- Turns one breaker pole on and off; 60,000 a year.
- Datum: its axis and mid-plane, handle off. 0° points to the outgoing end, 90° away from the rail; on is +92°.
- Axle: plastic sleeve, tapering from 4.5 to 4.4 mm.
- Opening in the case: 14.6 mm across, 8.6 wide, to be kept closed (IP20).
- Link: 1.5 mm wire, at radius 4.6, 128°, entering 7 mm from one face; pushes with about 25 N.
- Return spring, other face: 0.4 mm wire leg 4.4 from the mid-plane, tangent at radius 3.8 from 173°, 5.5 long.
- Case stops: posts 2.4 wide at radius 9, at 244° and 7°.
- Common bar: slot 3.3 wide, pinched to 3.0, from radius 8.3 to 12, at 44°.
- Sealing wire: through a 1.4 mm hole at radius 6.2, 90°, to lock either position.
- V-0.

Everything hangs on a drum, 14 mm in diameter and 8.2 mm wide. It fills the case opening with 0.3 mm to spare at the height of its axis, so the gap stays narrow at any angle.

- **Lever:** 3.2 mm thick, it reaches radius 12 and is gripped by the pinched slot of the common bar.
- **Link hole:** 1.7 mm, through the full width. The wire bears on 7 mm of it: 25 / (1.5 × 7) = 2.4 MPa on average.
- **Stop lug:** it stands at about 259°, touching one post when off and the other after 92°.
- **Spring peg:** 1.6 mm thick, it rises 1 mm from the face to catch the spring's leg.
- **Seal notches:** two in the rim, 92° apart. One of them faces the wire hole when the handle is off, the other when it is on.
- **Coring:** 2.2 mm blind holes in both faces thin the solid drum, which would otherwise sink and lose its roundness.

Glass-filled V-0 polyamide is stiff enough for the thin lever and lug, and injection moulding forms all of this in one shot. The bore, 4.7 mm, leaves 0.2 to 0.3 mm of play on the axle.

The model, in FreeCAD:

```python
"""Handle."""

import FreeCAD as App
import Part
from FreeCAD import Vector
from math import acos, asin, cos, degrees, radians, sin, tan

DRAFT = 0.5
SEAL_R = 6.2
DRUM, DRUM_HALF, LEVER_OFF, SWING = 7, 4.1, 44, 92
CRANK = 4.6
CRANK_OFF = 128
STOP_R, STOP_OFF, STOP_D = 9, 244, 2.4  # the handle's two stop posts
RETURN_R = 3.8
RETURN_WIRE = 0.4
RETURN_TURNS = 3.65
LINK_WIRE = 1.5
Y = Vector(0, 1, 0)


def polar(radius, angle, about=(0, 0)):
    return about[0] + radius * cos(radians(angle)), about[1] + radius * sin(radians(angle))


def turned(point, angle=0, about=(0, 0)):
    return polar(point[1], angle + 90, polar(point[0], angle, about))


STOP_LEAD = degrees(asin(STOP_D / STOP_R))
RETURN_START = STOP_OFF + degrees(acos((RETURN_R + (RETURN_WIRE + STOP_D) / 2) / STOP_R))


def narrowing(start, end):
    """How far a drafted wall moves in between two places on the Y axis."""
    return abs(end - start) * tan(radians(DRAFT))


def disc(at, d, start, end):
    """A drafted round prism along Y; it narrows toward the end."""
    return Part.makeCone(d / 2, d / 2 - narrowing(start, end), abs(end - start),
                         Vector(at[0], start, at[1]), Y * (end - start))


def bar(x1, x2, half_width, angle, start, end):
    """A drafted rectangular prism along Y, turned about the Y axis."""
    wires = []
    for y, inset in ((start, 0), (end, narrowing(start, end))):
        low, high, side = x1 + inset, x2 - inset, half_width - inset
        corners = [turned(p, angle) for p in ((low, -side), (high, -side), (high, side), (low, side))]
        points = [Vector(x, y, z) for x, z in corners]
        wires.append(Part.makePolygon(points + points[:1]))
    return Part.makeLoft(wires, True, True)


def slot_wire(a, b, r, y):
    a, b = Vector(a[0], y, a[1]), Vector(b[0], y, b[1])
    along = (b - a).normalize() * r
    side = along.cross(Y)
    return Part.Wire([
        Part.LineSegment(a + side, b + side).toShape(),
        Part.Arc(b + side, b + along, b - side).toShape(),
        Part.LineSegment(b - side, a - side).toShape(),
        Part.Arc(a - side, a - along, a + side).toShape(),
    ])


def slot(a, b, d, start, end):
    """A drafted slot along Y, with its end arcs centred on a and b."""
    return Part.makeLoft([slot_wire(a, b, d / 2, start),
                          slot_wire(a, b, d / 2 - narrowing(start, end), end)], True, True)


def both(solids):
    """The solids, and the same mirrored to the other side."""
    return solids + [s.mirror(Vector(0, 0, 0), Y) for s in solids]


peg = RETURN_START + 360 * RETURN_TURNS + degrees(acos((RETURN_R + RETURN_WIRE / 2 + 0.8) / 6))

drum = disc((0, 0), 2 * DRUM, 0, DRUM_HALF)
lever = bar(5, 12, 1.6, LEVER_OFF, 0, DRUM_HALF)
lug = slot(polar(6, STOP_OFF + STOP_LEAD), polar(STOP_R, STOP_OFF + STOP_LEAD), STOP_D, 0, DRUM_HALF)
body = both([drum, lever, lug])
handle = body[0].multiFuse(body[1:]).removeSplitter()

pockets = [disc(polar(4.6, a), 2.2, DRUM_HALF, 0.7) for a in (LEVER_OFF, 168, 255, 305)]
handle = handle.cut(both(pockets))
seals = [slot(polar(SEAL_R - 0.2, a), polar(DRUM, a), 1.5, DRUM_HALF, 0) for a in (90, 90 - SWING)]
handle = handle.cut(both(seals))  # the sealing wire, off and on
handle = handle.cut(disc(polar(4.6, peg), 2.2, -DRUM_HALF, 0))
handle = handle.fuse(disc(polar(6, peg), 1.6, 0, DRUM_HALF + 1))  # for the return spring

for at, d in (((0, 0), 4.7), (polar(CRANK, CRANK_OFF), LINK_WIRE + 0.2)):
    handle = handle.cut(Part.makeCylinder(d / 2, 2 * DRUM_HALF, Vector(at[0], -DRUM_HALF, at[1]), Y))

result = handle.removeSplitter()
Part.show(result)
```
